In a spring-applied holding brake, this is the moving plate between magnet and friction disc. Datum is the magnet's pole face, on the shaft's axis.

The poles are two rings, 35 to 62 mm and 85 to 102 mm across. Pulling in, the magnet sends 1.8 mWb through the plate from one ring to the other. Six springs on a 51 mm circle push it away with about 720 N, on to a disc whose lining runs from 60 to 84 mm. The stroke is 0.25 mm, and the plate's thickness counts directly in it; the posts will be cut to suit your thickness.

Three posts of 7.5 mm on a 93 mm circle, 120° apart, must keep it from turning against 9 N m. Midway between them stand screw heads 7 mm across and 4 mm high. The shaft inside is 30 mm. The brake is dry, warm and dusty; 20,000 a year are needed.

The plate is part of the magnet's circuit, so it has to be soft iron or low-carbon steel. S235 plate is cheap and can be blanked.

Flux sets the thickness. All of it crosses the circle of 62 mm, where 6 mm gives π × 62 × 6 = 1170 mm² and 1.5 T. A 4 mm plate would need 2.3 T, which mild steel won't carry at this coil's effort.

The outside is 101 mm and the bore 35 mm, to cover both poles and clear the shaft by 2.5 mm. Six equal notches, 8 mm wide, open to the rim. Three ride on the posts with 0.25 mm on each side, and three clear the screw heads. Each post takes only 9 / 0.0465 / 3 = 65 N, so the plain edge of the notch is enough.

Both faces are ground and the thickness is held to ±0.01 mm, since an error here goes straight into a 0.25 mm gap. A thin phosphate coat guards against rust.

CAD program (CadQuery, mm):

```python
"""Armature. Three notches ride on the posts; three more clear the heads of the magnet's screws.

z = 0 is the plate's face toward the magnet, 0.25 mm off the pole face while the brake holds; +z points to the friction disc.
"""

import math
import cadquery as cq

POT_D = 102
BRAKE_PCD = 93
POST_ANGLE = 105
ARMATURE_T = 6
ARMATURE_BORE = 35
NOTCH_W = 8

notches = (
    cq.Workplane("XY")
    .polarArray(BRAKE_PCD / 2 + 5, POST_ANGLE, 360, 6)
    .slot2D(10 + NOTCH_W, NOTCH_W)
    .extrude(ARMATURE_T)
)

result = (
    cq.Workplane("XY")
    .circle(POT_D / 2 - 0.5)
    .circle(ARMATURE_BORE / 2)
    .extrude(ARMATURE_T)
    .cut(notches)
    .edges("|Z")
    .filter(lambda e: math.hypot(e.Center().x, e.Center().y) > POT_D / 2 - 0.6 and abs(e.Center().y) > 0.01)
    .fillet(1.5)
)
```
